A robot's 5.5 kg battery, 250 mm long, 170 wide and 108 high, slides in from the rear and needs a bay that hangs from a steel deck. Taking x from the battery's front face, y from the centreline and z from the deck's underside, the battery's underside lies at z = −115, the deck's M4 screws at x = −20 and −190, y = ±113, and a fixed tunnel below reaches up to z = −135. The bay also holds the plug socket (seat x = 7, M4 screws y ±32, z −70, body 46 × 16) and takes a rear door's M4 screws at x = −236, y ±104, z −61; sills may shake it at 5 g, and 3,000 are built a year.

At 5 g the battery pulls with 270 N, so each side wall carries 135 N. The deck screws stand 26 mm outside the walls: 135 × 26 = 3.5 N m, which bends 226 mm of 2 mm sheet to about 23 MPa. Folded DC01 is ample, and it needs no welding or mould.

The main fold is a tray with two flanges turned outward under the deck. Its walls stand 172 mm apart, 1 mm clear of the battery on each side. The floor's underside is at z = −117, which leaves 18 mm above the tunnel. A window of 150 × 100 mm lightens the floor.

The tray alone doesn't hold the battery down: the battery's top lies 7 mm below the deck, so at 5 g it could hop that far and wrench the plug. The deck's designer is therefore asked for two rubber strips 6 mm thick, 20 mm wide and 220 mm long, glued under the deck along y = ±60. They fit between the tray's walls and will leave the battery 1 mm to slide in by. The deck still lacks them, and until they are glued on, nothing holds the battery down.

From the front edge a narrower tongue turns up ahead of the battery, with a 48 × 18 mm opening for the socket's body. At the rear two ears turn outward to take the door's screws. All threads are pressed-in M4 nuts, because the sheet is too thin to tap. Seven bends make the piece, and powder coat finishes it.

CAD program (FreeCAD, mm):

```python
"""Battery bay, drawn in the robot's frame: x forward from the drive axle, z up from the floor.

The brief's datum, the battery's front face and the deck's underside, lies at x = 40, z = 250.
"""

import math
import FreeCAD as App
import Part
from FreeCAD import Vector

CLINCH = {3: 4.2, 4: 5.4, 5: 6.4, 6: 8.7}
SHEET = 2
FRAME_BACK_X = -196
FAN_DECK_Z = 252
FAN_DECK_X = (-188, 82)
HEPA_Z = 335
BATTERY, BATTERY_X, BATTERY_Z = (250, 170, 108), 40, 135  # size, front face, underside
BAY_SCREWS, SOCKET_X, SOCKET_Z, SOCKET_PITCH = [(x, s * 113) for x in (-150, 20) for s in (1, -1)], 47, 180, 64
DOOR_SCREWS = [(s * y, z) for y, z in ((155, HEPA_Z), (104, BATTERY_Z + BATTERY[2] / 2)) for s in (1, -1)]  # the rear door's; only the last two, beside the battery, go into the bay
X, Y, Z = Vector(1, 0, 0), Vector(0, 1, 0), Vector(0, 0, 1)
SIDES = (1, -1)


def outline(points, axis, at):
    """A polygon square to an axis; each point's third number rounds that corner."""
    across, up, way = {"X": (Y, Z, X), "Y": (X, Z, Y), "Z": (X, Y, Z)}[axis]
    corners = [way * at + across * u + up * v for u, v, r in points]
    bends = []
    for i, p in enumerate(corners):
        r = points[i][2]
        if r:
            a = (corners[i - 1] - p).normalize()
            b = (corners[(i + 1) % len(corners)] - p).normalize()
            half = a.getAngle(b) / 2
            reach = r / math.tan(half)
            bends.append((p + a * reach, p + (a + b).normalize() * (r / math.sin(half) - r), p + b * reach))
        else:
            bends.append((p, p, p))
    edges = []
    for i, (first, middle, last) in enumerate(bends):
        edges.append(Part.LineSegment(bends[i - 1][2], first).toShape())
        if points[i][2]:
            edges.append(Part.Arc(first, middle, last).toShape())
    return Part.Face(Part.Wire(edges))


def prism(points, axis, start, end):
    """An outline drawn out along an axis."""
    way = {"X": X, "Y": Y, "Z": Z}[axis]
    return outline(points, axis, start).extrude(way * (end - start))


def folded(points, t, axis, start, end):
    """Sheet whose middle runs through the points, bent to an inner radius of one thickness."""
    points = [Vector(u, v, 0) for u, v in points]
    ways = [(b - a).normalize() for a, b in zip(points, points[1:])]
    skins = {s: [] for s in SIDES}
    for p, a, b in zip(points, ways[:1] + ways, ways + ways[-1:]):
        offset = Z.cross(a + b) * (t / 2 / (1 + a.dot(b)))
        turn = a.cross(b).z
        for s in SIDES:
            q = p + offset * s
            r = 1.5 * t - s * math.copysign(t / 2, turn) if turn else 0
            skins[s].append((q.x, q.y, r))
    return prism(skins[1] + skins[-1][::-1], axis, start, end)


def bores(points, way, d, reach=4):
    """Holes through a thin wall."""
    return [Part.makeCylinder(d / 2, 2 * reach, Vector(*p) - way * reach, way) for p in points]


def window(axis, at, u0, u1, v0, v1, r):
    """An opening with round corners in a thin wall."""
    return prism([(u0, v0, r), (u1, v0, r), (u1, v1, r), (u0, v1, r)], axis, at - 4, at + 4)


y, low, high, front = BATTERY[1] / 2 + SHEET, BATTERY_Z - SHEET / 2, FAN_DECK_Z - 1.5 * SHEET, SOCKET_X - SHEET / 2
back, (_, middle) = FRAME_BACK_X + SHEET / 2, DOOR_SCREWS[2]

bay = folded([(-y - 35, high), (-y, high), (-y, low), (y, low), (y, high), (y + 35, high)], SHEET, "X", FAN_DECK_X[0], BATTERY_X - 2)
flanges = [folded([(front - 20, low), (front, low), (front, SOCKET_Z + 20)], SHEET, "Y", -80, 80)]
flanges += [folded([(back + 12, s * y), (back, s * y), (back, s * (y + 30))], SHEET, "Z", middle - 20, middle + 20) for s in SIDES]  # the door is screwed to these
bay = bay.fuse(flanges).removeSplitter()

openings = [window("X", front, -24, 24, SOCKET_Z - 9, SOCKET_Z + 9, 2), window("Z", low, -150, 0, -50, 50, 15)]
openings += bores([(x, py, high) for x, py in BAY_SCREWS], Z, CLINCH[4])
openings += bores([(front, s * SOCKET_PITCH / 2, SOCKET_Z) for s in SIDES] + [(back, *at) for at in DOOR_SCREWS[2:]], X, CLINCH[4])

result = bay.cut(openings)
Part.show(result)
```
